When a spraying drone is folded for the road, its loose rotor blades are strapped to a post on the rear beam. This brief is for that post.

Requirements:
- It stands on the beam's flat top, 50 mm wide with 3 mm edge radii.
- Two flush M4 threads are ready in the beam, 24 mm apart along it and 14 mm behind its centreline. Screw heads are 7.6 mm across and are driven from above.
- A 20 mm wide webbing strap must pass through the post, no higher than 50 mm above the beam.
- The strap may pull 100 N along the beam.
- It stays on in flight, so it should be light. It sees sun, spray and washing.
- 5,000 a year.

The post needs stiffness at low weight and must not corrode, so it is moulded in PA6-GF30. The mould opens fore and aft.

The section is a 3 mm middle web with a 4 mm rim round it and one upright rib, open to both sides. This gives a post 30 mm deep without a thick core that would sink or void. It stands 88 mm high.

An 8 x 26 mm slot through the web takes the 20 mm strap. Its top is 50 mm above the beam. There 100 N makes 5 N m, which is about 210 N on one screw if the other acts as the pivot, little for an M4.

The post ends 8 mm behind the beam's centreline. A 4 mm foot runs on to 21 mm, so the screws at 14 mm stand clear behind the post and a driver reaches them from above. Their holes lie across the mould's opening and are drilled afterwards.

CAD program (build123d, mm):

```python
"""Blade holder."""

import math
from collections import namedtuple
from build123d import *

ADD = Mode.ADD
CUT = Mode.SUBTRACT
UP, DOWN = (0, 0, 1), (0, 0, -1)
Drilled = namedtuple("Drilled", "at along d depth kind pitch", defaults=("drill", None))
COARSE = {3: 0.5, 4: 0.7, 5: 0.8, 6: 1, 8: 1.25, 10: 1.5}
SUNK_HOLE, SUNK_HEAD = 6, 8.5  # flush M4 rivet nuts
CLEAR = {3: 3.4, 4: 4.5, 5: 5.5, 6: 6.6, 8: 9}


def tan(degrees):
    return math.tan(math.radians(degrees))


def pair(half, middle=0):
    return middle - half, middle + half


def rect(x0, x1, y0, y1):
    return [(x0, y0), (x1, y0), (x1, y1), (x0, y1)]


BEAM_H = 70
FRAME_WALL = 2
HOLDER_X = 172
HOLDER_SCREWS = pair(12)


def inset(points, by):
    """The anticlockwise outline moved inward."""
    moved = []
    for before, corner, after in zip(points[-1:] + points, points, points[1:] + points[:1]):
        a, b = (Vector(corner) - Vector(before)).normalized(), (Vector(after) - Vector(corner)).normalized()
        shift = by / (1 + a.dot(b))
        moved.append((corner[0] - (a.Y + b.Y) * shift, corner[1] + (a.X + b.X) * shift))
    return moved


def outline(points, radius=0, z=0, plane=Plane.XY):
    with BuildSketch(plane.offset(z)) as sketch:
        Polygon(*points, align=None)
        if radius:
            fillet(sketch.vertices(), radius)
    return sketch.sketch


def prism(points, radius, z0, z1, draft=0, mode=ADD, plane=Plane.XY):
    """An outline extruded from z0 to z1; draft narrows it on the way."""
    root = Plane(plane.offset(z0).origin, plane.x_dir, plane.z_dir * (z1 - z0))
    radius = radius and max(radius, abs(z1 - z0) * tan(draft) + 0.3)
    body = Solid.extrude(outline(points, radius, z0, plane).face(), plane.z_dir * (z1 - z0))
    if draft:
        body = body.draft([face for face in body.faces() if abs(face.normal_at().dot(plane.z_dir)) < 0.5], root, draft)
    add(body, mode=mode)


def pegs(d, z0, z1, at=((0, 0),), draft=0, mode=ADD, plane=Plane.XY):
    """Round bosses or holes, d across at z0; draft narrows them toward z1."""
    height, way = abs(z1 - z0), (0, 0, math.copysign(1, z1 - z0))
    peg = Solid.make_cone(d / 2, d / 2 - height * tan(draft), height) if draft else Solid.make_cylinder(d / 2, height)
    add([plane.location * Plane((x, y, z0), (1, 0, 0), way).location * peg for x, y in at], mode=mode)


def turned(profile, mode=ADD, plane=Plane.XY):
    """A profile of (radius, height) revolved about the plane's normal."""
    revolve(outline(profile, plane=Plane(plane.origin, plane.x_dir, -plane.y_dir)), Axis(plane.origin, plane.z_dir), mode=mode)


def rib(a, b, width, z0, z1, draft, plane=Plane.XY):
    side = (Vector(b) - Vector(a)).normalized().cross(Vector(UP)) * (width / 2)
    prism([(p.X, p.Y) for p in (Vector(a) + side, Vector(b) + side, Vector(b) - side, Vector(a) - side)], 0, z0, z1, draft, plane=plane)


def tap_drill(hole):
    """The core size of a tapped hole, and how deep a blind one is drilled at that size."""
    pitch = hole.pitch or COARSE[hole.d]
    return round(hole.d - pitch + 0.001, 1), hole.depth + 2 * pitch


def drill(holes):
    for hole in holes:
        mouth = Plane(hole.at, z_dir=hole.along)
        pegs(hole.d, -1, hole.depth, mode=CUT, plane=mouth)
        if hole.kind == "sunk":
            pegs(SUNK_HEAD, 0, 2, draft=45, mode=CUT, plane=mouth)
        if hole.kind == "dowel":
            turned([(0, 0), (hole.d / 2, 0), (hole.d / 2, hole.depth + 1.3), (0, hole.depth + 1.3 + 0.3 * hole.d)], CUT, mouth)
        if hole.kind == "blind":
            core, deep = tap_drill(hole)
            turned([(0, 0), (core / 2, 0), (core / 2, deep), (0, deep + 0.3 * core)], CUT, mouth)


HOLDER_HOLES = [Drilled((x - HOLDER_X, 14, BEAM_H / 2), DOWN, SUNK_HOLE, FRAME_WALL, "sunk") for x in HOLDER_SCREWS]
HOLDER_WALL = 4
HOLDER_FOOT_HOLES = [Drilled((x, HOLDER_WALL, hole.at[1]), (0, -1, 0), CLEAR[4], HOLDER_WALL) for x, hole in zip(HOLDER_SCREWS, HOLDER_HOLES)]


def blade_holder_blank():
    """A post on the rear beam to which the folded blades are strapped: y is up, z runs aft."""
    arch = [(-24, 0), (28, 0), (30, 45), (14, 88), (-24, 88)]
    with BuildPart() as holder:
        for end in (-22, 8):
            prism(arch, 7, 0, end, 0.5)
            prism(inset(arch, HOLDER_WALL), 3, math.copysign(1.5, end), end, -0.5, CUT)
            rib((2, 2), (2, 86), 3, 0, end, 0.5)
        prism(rect(12, 20, 24, 50), 3, -2, 2, mode=CUT)
        prism(rect(-17, 17, 0.02, HOLDER_WALL - 0.02), 0, 2, 21, 0.5)
    return holder.part


blank = blade_holder_blank()
holes = HOLDER_FOOT_HOLES

with BuildPart() as piece:
    add(blank)
    drill(holes)

result = piece.part
```
